A 300 kg dome rolls on castors, and this roller both centres it and stops it lifting in a storm. There are eight round the inside of the dome's ring, 240 a year.

It turns on a fixed aluminium spigot, 15.8 mm across and 22.5 mm tall, standing on a 29 mm shoulder. An 18 mm washer closes the top. From the shoulder, the ring is a painted aluminium plate between 6 and 14 mm up, its edge 20.5 mm from the spigot's axis. Screw heads on top of the ring come within 44 mm of that axis.

The ring's edge passes at 73 mm/s. It may press sideways with 400 N, and lift with 240 N; in normal running it shouldn't rub on top. Nobody will come to oil it, and it sees damp and frost.

At 73 mm/s a 40 mm roller makes only 35 turns a minute, so it needs no ball bearing. Acetal runs dry on the spigot, doesn't mind damp and is kind to the ring's paint. It is turned from rod in one piece.

The 40 mm body leaves 0.5 mm to the ring's edge, so the ring isn't pinched between opposite rollers. The 16 mm bore is 22 mm long, and 400 N on it is 1.2 MPa.

Above the body is a 60 mm flange that reaches 9.5 mm over the ring. Its underside is at 16 mm, 2 mm above the plate, so it touches only when wind lifts the dome. It is 6 mm thick: 240 N at its rim, borne by some 20 mm of its width, makes about 20 MPa, a third of what acetal takes.

CAD program (FreeCAD, mm):

```python
"""Guide roller. Centres the dome ring; its flange holds the ring down in a wind."""

import FreeCAD as App
import Part
from FreeCAD import Vector

GUIDE_D = 40
GUIDE_H = 18
GUIDE_BORE = 16


def turned(profile):
    """Revolves a profile of (radius, z) about z."""
    points = [Vector(r, 0, z) for r, z in profile]
    face = Part.Face(Part.makePolygon(points + points[:1]))
    return face.revolve(Vector(0, 0, 0), Vector(0, 0, 1), 360)


GUIDE_PROFILE = [
    (GUIDE_BORE / 2 + 0.5, 0),
    (GUIDE_D / 2 - 1, 0),
    (GUIDE_D / 2, 1),
    (GUIDE_D / 2, GUIDE_H - 2),
    (GUIDE_D / 2 + 10, GUIDE_H - 2),
    (GUIDE_D / 2 + 10, GUIDE_H + 4),
    (GUIDE_BORE / 2, GUIDE_H + 4),
    (GUIDE_BORE / 2, 0.5),
]

result = turned(GUIDE_PROFILE)
Part.show(result)
```
